Backbone of a soldering robot's travelling head; 300 a year, indoors. In mm: x right from the iron's turning axis, z up from the head's lower edge.

- Behind: two carriage ears, 13 high, centred at z 61.5 and 156.5, from x -25 to 67. Between them, two belt clamp screws (x 7 and 25, z 104.5) must be reached from the front.
- In front: a lift rail at x -30, z 96 to 246, whose 32 wide block runs 4 off the plate; a bearing block at z 2 to 22.
- On top, at z 248: a 14 thick plate. It and the bearing block hold the two ends of one ball screw, which is 12 thick and stands at x 26, its back 17 ahead of the plate.
- Right: a wire feeder, x 55 to 131, z 86 to 188, with leads and screw heads at its back; above it a spindle (x 123, z 240) with a 1 kg reel 67 ahead.
- Cables enter from behind at the top, right of the rail. Tie mounts, each on an M3 screw, hold the iron's cord at the left edge (z 11 and 159) and the feeder's leads behind the wing (x 66, z 228).
- Tip load: 10 N upward.

The rail and both ends of the ball screw must stay in line, so one flat plate carries them, and the feeder too. It is milled from aluminium 6061 and anodised.

- It is 10 mm thick. The top plate is screwed into its edge, where an M4 thread keeps 3 mm of metal on each side.
- Pairs of 4 mm dowels locate carriage, bearing block and top plate, which keeps the ball screw's ends in line.
- The carriage screws' heads are sunk 4.5 mm. Standing proud, a 4 mm head would touch the rail's block as it passes.
- A wing reaches out to x 151 for the feeder. Its 70 x 100 mm window clears the screw heads and lets the leads through.
- The spindle screws into an M6 thread; the reel loads it with only 10 N x 67 mm = 0.67 N m.
- A notch 24 mm wide and 34 mm deep admits the cables beside the rail.
- Two 7.5 mm holes let a key reach the belt clamp. The ball screw stands before the right one: the clamp's screw lies 22.5 mm behind the plate's face, too deep for the short arm of a common 2 mm key (about 16 mm), and only 22.5 + 17 = 39.5 mm behind the ball screw, too near for the long arm (about 50 mm). The screw also comes 5.7 mm forward before its thread lets go, which leaves 39.5 - 5.7 = 33.8 mm. So the robot needs a 2 mm key whose long arm is cut to 30 mm.

The model, in FreeCAD:

```python
"""Head plate."""

import math
import FreeCAD as App
import Part
from FreeCAD import Vector

THICK = 3.04
PITCH = {2: 0.4, 3: 0.5, 4: 0.7, 5: 0.8, 6: 1, 8: 1.25}
CLEARANCE = {2: 2.4, 3: 3.4, 4: 4.5, 5: 5.5, 6: 6.6, 8: 9}
COUNTERBORE = {3: 6, 4: 8, 5: 10, 6: 11}
RAILS = {12: (8, 25), 15: (10, 40)}  # mini rail: height, hole pitch
RAIL_SINK = 4.5
PRESS = 0.02
DOWEL_D = 4
DOWEL_L = 16
DOWEL_PLAY = 0.02
CARRIAGE_TOP = 25.5
UPRIGHT_FRONT = 450
GANTRY_TOP = 652
BEAM_H = 102
BEAM_FRONT = 28
BEAM_Z = GANTRY_TOP - BEAM_H / 2
X_CLAMP_Y = -5
X_EAR_Z = (29, 38)
WINDOW_R = 6
HEAD_X, HEAD_Y, HEAD_Z = -78, 377, 492
HEAD_HALF = 52
PLATE_FRONT = 53
PLATE_BACK = 63
HEAD_OFFSET, HEAD_SCREW_X, HEAD_SCREW_Y, HEAD_SCREW_PITCH, CLAMP_KEY_HOLE = 21, 48.5, -6, 33, 7.5  # the head sits left on its carriage
WING_END, WING_Z = 151, (41, 254)
BOTTOM_Z, TOP_Z = (2, 22), (248, 262)
CABLE_NOTCH_X = (-21, 3)
CABLE_NOTCH_Z = 214
WING_WINDOW_W = 70
Z_RAIL_X = -30
Z_RAIL_Z = 171
Z_RAIL_L = 150
CORD_TIES = (11, 159)
FEEDER_ENTRY = (-27, 88)
FEEDER_X, FEEDER_Z, FEEDER_PLATE_T = 93, 86, THICK
FEEDER_W = 76
FEEDER_H = 102
FEEDER_FLANGE = (10, 3)
SPINDLE_AT = (30, 154)
TURNS = {
    "+Z": App.Rotation(),
    "-Y": App.Rotation(Vector(1, 0, 0), 90),
    "+Y": App.Rotation(Vector(1, 0, 0), -90),
    "-X": App.Rotation(Vector(0, 1, 0), -90),
}


def pos(x=0, y=0, z=0):
    return App.Placement(Vector(x, y, z), App.Rotation())


def spot(way, level, point):
    """A place on the face that looks along way; point gives the other two coordinates in the order x, y, z."""
    k = "XYZ".index(way[1])
    return App.Placement(Vector(*point[:k], level, *point[k:]), TURNS[way])


def spots(way, level, points):
    return [spot(way, level, point) for point in points]


def grid(us, vs):
    return [(u, v) for u in us for v in vs]


def pair(half, middle=0):
    return (middle - half, middle + half)


def row(count, pitch, middle=0):
    return [middle + (k - (count - 1) / 2) * pitch for k in range(count)]


def within(frames, places):
    return [frame * place for frame in frames for place in places]


def seen_from(frame, places):
    return within([frame.inverse()], places)


def rail_screws(size, length):
    height, pitch = RAILS[size]
    return spots("+Z", height - RAIL_SINK, grid([0], row(math.ceil(length / pitch), pitch)))


X_AXIS = App.Placement(
    Vector(0, UPRIGHT_FRONT + BEAM_FRONT, BEAM_Z),
    App.Rotation(Vector(0, 0, -1), Vector(1, 0, 0), Vector(0, -1, 0), "ZXY"),
)
X_CARRIAGE = X_AXIS * pos(0, HEAD_X + HEAD_OFFSET)
X_CLAMP = pos(0, X_CLAMP_Y)
CLAMP_SCREWS = spots("+Z", CARRIAGE_TOP, grid([4.5], pair(9)))
HEAD = pos(HEAD_X, HEAD_Y, HEAD_Z)
HEAD_SCREWS = spots("+Z", X_EAR_Z[1] + 5.5, grid(pair(HEAD_SCREW_X), row(3, HEAD_SCREW_PITCH, HEAD_SCREW_Y)))  # in the X carriage's frame
BOTTOM_SCREWS = spots("+Y", PLATE_BACK, grid((-28, 4, 42), [sum(BOTTOM_Z) / 2]))
TOP_SCREWS = spots("+Z", TOP_Z[1] - 4.5, grid((-42, 12, 42), [(PLATE_FRONT + PLATE_BACK) / 2]))
HEAD_DOWELS = spots("+Z", X_EAR_Z[1], grid(pair(HEAD_SCREW_X), [HEAD_SCREW_Y + HEAD_SCREW_PITCH / 2]))  # in the X carriage's frame
BOTTOM_DOWELS = spots("+Y", PLATE_FRONT, grid((-35.5, 26), [sum(BOTTOM_Z) / 2]))
TOP_DOWELS = spots("+Z", TOP_Z[0], grid((-32, 27), [(PLATE_FRONT + PLATE_BACK) / 2]))
Z_RAIL = spot("-Y", PLATE_FRONT, (Z_RAIL_X, Z_RAIL_Z))
Z_RAIL_SCREWS = within([Z_RAIL], rail_screws(15, Z_RAIL_L))
WING_MOUNT = spot("+Y", PLATE_BACK, (FEEDER_X + FEEDER_ENTRY[0], 228))
CORD_MOUNTS = spots("-X", -HEAD_HALF, grid([(PLATE_FRONT + PLATE_BACK) / 2], CORD_TIES))
FEEDER = HEAD * pos(FEEDER_X, PLATE_FRONT - FEEDER_PLATE_T, FEEDER_Z)
FEEDER_PLATE_SCREWS = spots("-Y", PLATE_FRONT - FEEDER_PLATE_T, grid((HEAD_HALF + 8, WING_END - 8), (WING_Z[0] + 6, WING_Z[1] - 10)))
FEEDER_FLANGE_SCREWS = spots("-Y", -FEEDER_FLANGE[1], grid([(FEEDER_W + FEEDER_FLANGE[0]) / 2], row(3, 18, 74)))
SPINDLE = spot("-Y", 0, SPINDLE_AT)


def patch(us, vs, radius=0):
    """A block as thick as the plate between two values each way (x, z)."""
    depth = PLATE_BACK - PLATE_FRONT
    block = Part.makeBox(us[1] - us[0], depth, vs[1] - vs[0], Vector(us[0], PLATE_FRONT, vs[0]))
    if radius:
        block = block.makeFillet(radius, [e for e in block.Edges if e.BoundBox.YLength > depth / 2])
    return block


def drill(places, d, depth, start=0):
    """Holes down from each place, beginning start below it. Through threads are drawn so, at their major diameter."""
    return [
        Part.makeCylinder(d / 2, depth, place.multVec(Vector(0, 0, -start)), place.Rotation.multVec(Vector(0, 0, -1)))
        for place in places
    ]


def clear(places, thread, depth):
    return drill(places, CLEARANCE[thread], depth)


def counterbore(places, thread, depth, sink):
    return clear(places, thread, depth) + drill(places, COUNTERBORE[thread], sink, -sink)


def tap(places, thread, depth, start=0):
    """Blind threads, drilled three pitches deeper."""
    return drill(places, thread, depth, start) + drill(places, thread - PITCH[thread], depth + 3 * PITCH[thread], start)


def dowel_seat(places):
    """Blind holes under the joint face, reamed tight for half of a dowel."""
    return drill(places, DOWEL_D - PRESS, DOWEL_L / 2 + 3)


def dowel_hole(places, t):
    """Holes through the piece that lies on the joint face, reamed to slip over the dowels."""
    return drill(places, DOWEL_D + DOWEL_PLAY, t, -t)


def round_off(shape, points, radius):
    """Rounds the plate's corners at these points (x, z)."""
    middles = [Vector(x, (PLATE_FRONT + PLATE_BACK) / 2, z) for x, z in points]
    edges = [e for e in shape.Edges if any(e.CenterOfMass.distanceToPoint(m) < 0.01 for m in middles)]
    return shape.makeFillet(radius, edges)


t = PLATE_BACK - PLATE_FRONT
part = patch(pair(HEAD_HALF), (0, TOP_Z[0]))
part = part.fuse(patch((HEAD_HALF, WING_END), (WING_Z[0], TOP_Z[0]))).removeSplitter()
part = round_off(part, [(HEAD_HALF, WING_Z[0])], 3.5)  # the cutter's radius
part = part.cut(patch(CABLE_NOTCH_X, (CABLE_NOTCH_Z, TOP_Z[0] + 2 * WINDOW_R), WINDOW_R))  # cables from behind
part = part.cut(patch(pair(WING_WINDOW_W / 2, FEEDER_X), (FEEDER_Z + 2, FEEDER_Z + FEEDER_H), WINDOW_R))  # behind the feeder

holes = counterbore(seen_from(HEAD, within([X_CARRIAGE], HEAD_SCREWS)), 4, t, t)
holes += clear(BOTTOM_SCREWS, 4, t)
holes += dowel_hole(BOTTOM_DOWELS + seen_from(HEAD, within([X_CARRIAGE], HEAD_DOWELS)), t)
holes += dowel_seat(TOP_DOWELS)
holes += tap(TOP_SCREWS, 4, 12, 9.5)
holes += tap([*CORD_MOUNTS, WING_MOUNT], 3, 6)
holes += drill(Z_RAIL_SCREWS + FEEDER_PLATE_SCREWS, 3, 2 * t)
holes += drill(seen_from(HEAD, within([FEEDER], FEEDER_FLANGE_SCREWS)), 4, 2 * t)
holes += drill(seen_from(HEAD, within([X_CARRIAGE * X_CLAMP], CLAMP_SCREWS)), CLAMP_KEY_HOLE, 3 * t, -3 * t)  # the X belt's clamp is undone through these
holes += drill(seen_from(HEAD, [FEEDER * SPINDLE]), 6, t, FEEDER_PLATE_T)
for hole in holes:
    part = part.cut(hole)

result = part.removeSplitter()
Part.show(result)
```
